Design the inner part of a toy robot's wheel, which joins the tyre to a gearmotor's shaft. Distances run outward from the tyre's inner face: the motor's collar ends at -2.9 mm, and the 3 mm shaft, 2.5 mm across its flat, which starts at -2.2 mm, ends at 5.8 mm. The rubber tyre is 10 mm wide with a 26.8 mm bore between 1.1 and 8.0 mm, opening to 28.7 mm on both sides of that, and an ABS trim disc will be cemented on at 8.0 mm, with a D-shaped socket of 5.4 mm, its flat 2.1 mm from the axis, that reaches back to 5.4 mm. The wheel carries 25 N at the tyre's middle and 0.037 N m at stall, and must push on and pull off by hand, below 60 N; 40,000 are needed each year, for indoor use.

ABS suits both moulding and the cement for the trim disc. A blind D-bore takes 7.7 mm of the shaft, whose end stops on its floor and sets the wheel's position. The bore has 0.1 mm of radial play, and two sharp ribs standing 0.1 mm into the shaft press it against the flat. I estimate 45 N on and off. At stall the flat carries about 50 N on half its width, roughly 6 MPa on average.

The web lies at 3.8 to 5.0 mm, almost under the tyre's middle, so the 25 N hardly bends it. Five ribs tie the 6.2 mm boss to the barrel.

The tyre's seat is 27.6 mm across, which stretches the rubber by 3 %. Only the inner end has a flange, 28.6 mm across, so the tyre slides on from outside before the disc closes that end. A 5.2 mm nose with a flat carries and clocks the disc.

The part in CadQuery (millimetres):

```python
"""Wheel hub."""

import math
import cadquery as cq

DRAFT = 1.0
ROOT_R = 0.4
TYRE_W = 10.0
TRACK = 79.0
SEAT_D = 27.6
RIM_D, FLANGE_T, BARREL_W, HUB_WALL = 28.6, 1.1, 8.0, 1.2
WEB_Z = 3.8
BOSS_D, BOSS_OUT = 6.2, 1.9
NOSE_D = 5.2
NOSE_FLAT = 2.0
NOSE_TOP = 7.7
HUB_RIB_T, HUB_RIB_Z = 1.1, 1.2
BORE_PLAY, BORE_LEAD = 0.2, 0.8
CRUSH, CRUSH_RIBS, CRUSH_ARC = 0.1, 2, 120  # sharp ribs, drawn as moulded: about 45 N on and off, 11 MPa in the boss
SPOKES = 5
SPOKE_ANGLE = -10
SHAFT_D = 3.0
SHAFT_FLAT = 1.0
SHAFT_L = 9.3
MOTOR_X = 31.0
WHEEL_X = (TRACK - TYRE_W) / 2


def lean(height, angle=DRAFT):
    return height * math.tan(math.radians(angle))


def crush_rib(length):
    """A rib of 60 degrees with its edge at the origin and its root toward +x."""
    depth = 0.6
    half = depth * math.tan(math.radians(30))
    return cq.Workplane("XY").polyline([(0, 0), (depth, -half), (depth, half)]).close().extrude(length)


def d_section(z, d, flat):
    """A circle with one flat, that far from its centre."""
    half = math.sqrt((d / 2) ** 2 - flat**2)
    return (
        cq.Workplane("XY", origin=(0, 0, z))
        .moveTo(-half, flat)
        .threePointArc((0, -d / 2), (half, flat))
        .close()
    )


seat, inside, web_top = SEAT_D / 2, SEAT_D / 2 - HUB_WALL, WEB_Z + HUB_WALL
section = (
    cq.Sketch()
    .polygon([
        (0, -BOSS_OUT), (BOSS_D / 2 - lean(WEB_Z + BOSS_OUT), -BOSS_OUT), (BOSS_D / 2, WEB_Z), (inside - lean(WEB_Z), WEB_Z), (inside, 0),
        (RIM_D / 2, 0), (RIM_D / 2 - lean(FLANGE_T), FLANGE_T), (seat + lean(BARREL_W - FLANGE_T), FLANGE_T), (seat, BARREL_W),
        (inside, BARREL_W), (inside - lean(BARREL_W - web_top), web_top), (0, web_top), (0, -BOSS_OUT),
    ])
    .vertices(cq.selectors.BoxSelector((0.1, WEB_Z - 0.1, -1), (seat, web_top + 0.1, 1)))
    .fillet(ROOT_R)
    .reset()
)
hub = cq.Workplane("XZ").placeSketch(section).revolve(360, (0, 0, 0), (0, 1, 0))

# Ribs from the boss to the barrel
ribs = (
    cq.Workplane("XY", origin=(0, 0, WEB_Z))
    .polarArray((BOSS_D / 2 + inside) / 2, SPOKE_ANGLE, 360, SPOKES)
    .rect(inside - BOSS_D / 2 + HUB_WALL / 2, HUB_RIB_T)
    .extrude(HUB_RIB_Z - WEB_Z, taper=DRAFT)
)
hub = hub.union(ribs)

# The nose that carries and clocks the trim disc
nose = d_section(web_top, NOSE_D, NOSE_FLAT).extrude(NOSE_TOP - web_top).faces(">Z").edges().chamfer(0.3)
hub = hub.union(nose)

# Blind D-bore for the N20 shaft, whose end stops on its floor; two crush ribs centre it against the flat
bore_depth = MOTOR_X + SHAFT_L - WHEEL_X + BOSS_OUT
rib = crush_rib(bore_depth).val()
crush_ribs = (
    cq.Workplane("XY", origin=(0, 0, -BOSS_OUT))
    .polarArray(SHAFT_D / 2 - CRUSH, 270 - CRUSH_ARC / 2, CRUSH_ARC, CRUSH_RIBS)
    .eachpoint(lambda loc: rib.moved(loc))
)
bore = d_section(-BOSS_OUT, SHAFT_D + BORE_PLAY, SHAFT_FLAT).extrude(bore_depth).cut(crush_ribs)
lead = cq.Solid.makeCone(
    SHAFT_D / 2 + 0.3, SHAFT_D / 2 + 0.3 - BORE_LEAD - 0.1, BORE_LEAD, pnt=cq.Vector(0, 0, -BOSS_OUT)
)

result = hub.cut(bore).cut(lead)
```
